The rear rubber blade of a robot's squeegee is 2 mm thick and 345 mm long, and wipes the floor with its lower edge. Something has to clamp it evenly against the squeegee's back.

- The squeegee has M4 threads at 50 and 150 mm to each side of its middle, 36 mm above the floor. Its back face runs from 16 to 42 mm above the floor and is 346 mm long.
- As the robot drives, the blade's lip trails rearward, and the blade leans on the clamp's lower edge with up to 70 N in all.
- The blade needs about 20 mm of free height to bend.
- Constant dirty water and detergent; the rubber must not be cut.
- Nothing may stand more than 5 mm behind the blade, screw heads included.
- 1,500 a year; pieces of this length don't fit the shop's deburring drum.

A flat strip does it: 345 x 22 mm, with four 4.5 mm holes on the screw line. It ends 20 mm above the floor, which leaves the blade its free height, and level with the top of the squeegee.

Thickness comes from the bow between screws 100 mm apart. With 70 N / 345 mm = 0.2 N/mm, a strip of 1.5 mm bows about 0.2 mm, little against 2 mm of soft rubber. A 2.2 mm button head on top still stays within 5 mm.

Stainless 304 is laser-cut and passivated, since paint would chip where the blade rubs. The rubber bends over the lower edge at every pass, so the cut edges are broken by 0.3 mm. This is brushed by hand, as the strip is too long for the drum.

CAD program (OpenSCAD, mm):

```openscad
// Blade strap.

$fn = 96;

EDGE_BREAK = 0.3;  // blanks too large to tumble have their cut edges brushed off by so much
DECK_RIGHT = -130;
DECK_LEFT = 216;
SQUEEGEE_ZS = [16, 42];
SQUEEGEE_LINE = 36;
BLADE_SCREWS = [-150, -50, 50, 150];
STRAP_T = 1.5;
eps = 0.01;

// A rectangular blank with corners rounded by r, its outer edges broken on both faces.
module blank(us, vs, r, t, edge) {
    hull()
        for (u = [us[0] + r, us[1] - r], v = [vs[0] + r, vs[1] - r])
            translate([u, v, 0]) {
                cylinder(r = r - edge, h = t);
                translate([0, 0, edge])
                    cylinder(r = r, h = t - 2 * edge);
            }
}

// A strip along the squeegee, lying flat about its row of screws.
module blade(low, t, top = SQUEEGEE_ZS[1]) {
    half = (DECK_LEFT - DECK_RIGHT) / 2 - 0.5;
    difference() {
        blank([-half, half], [low - SQUEEGEE_LINE, top - SQUEEGEE_LINE], 1, t, EDGE_BREAK);
        for (x = BLADE_SCREWS)
            translate([x, 0, -eps])
                cylinder(d = 4.5, h = t + 2 * eps);
    }
}

blade(20, STRAP_T);
```
